Upright busbars in a cabinet are divided at every tray so that a tray can be drawn out. This part joins two bar ends and comes off again for service.

- Bars: copper, 40 × 10 mm, in line, with their ends 40 mm apart.
- Each bar has a 13.5 mm hole 20 mm from its end, with a captive M12 nut behind. Bolts go in from the front.
- The part lies flat on the bars' front faces.
- Neighbouring phases run at 60 mm centres; at least 8 mm must stay clear between live metal.
- Carries 623 A continuously and 25 kA for 1 s.
- Joints must stay low in resistance after repeated removal, in air up to 55 °C.
- 2,800 a year.

The holes are 20 + 40 + 20 = 80 mm apart. I carry the plate on to both bars' full overlap, 20 mm past each hole, so it is 120 mm long.

The bars' own section, 40 × 10 mm, gives the current as much copper here as in the run, and 20 mm stays free to the next phase. It also means one stock: flat copper bar, sawn and drilled, which suits a plain rectangle.

The weakest section is across a hole, (40 − 13.5) × 10 = 265 mm². It carries 2.4 A/mm² over a very short length. In the fault that is 94 A/mm² for one second, which heats the copper by about 55 K. Each overlap gives about 1,450 mm² of contact.

The plate is tumbled to take off burrs that would hold the faces apart. It is then tinned all over, so that its own contact faces don't oxidise each time they are opened.

CAD program (build123d, mm):

```python
"""Fishplate."""

from build123d import *

CUT = Mode.SUBTRACT
BAY = 280
BAR_WIDE = 40
BAR_THICK = 10
BAR_LENGTH = 240
BAR_HOLE = 13.5
BAR_END = 20
JOINT_SPAN = BAY - BAR_LENGTH + 2 * BAR_END


def spread(count, pitch, middle=0):
    return [middle + pitch * (k - (count - 1) / 2) for k in range(count)]


def grid(us, vs):
    return [(u, v) for u in us for v in vs]


def pads(wide, high, z0, z1, points=((0, 0),), mode=Mode.ADD):
    with Locations(*[(x, y, (z0 + z1) / 2) for x, y in points]):
        Box(wide, high, abs(z1 - z0), mode=mode)


def rounds(d, z0, z1, points=((0, 0),), mode=Mode.ADD):
    with Locations(*[(x, y, (z0 + z1) / 2) for x, y in points]):
        Cylinder(d / 2, abs(z1 - z0), mode=mode)


span = JOINT_SPAN

with BuildPart() as part:
    pads(BAR_WIDE, span + 2 * BAR_END, 0, BAR_THICK)
    rounds(BAR_HOLE, 0, BAR_THICK, grid([0], spread(2, span)), CUT)

result = part.part
```
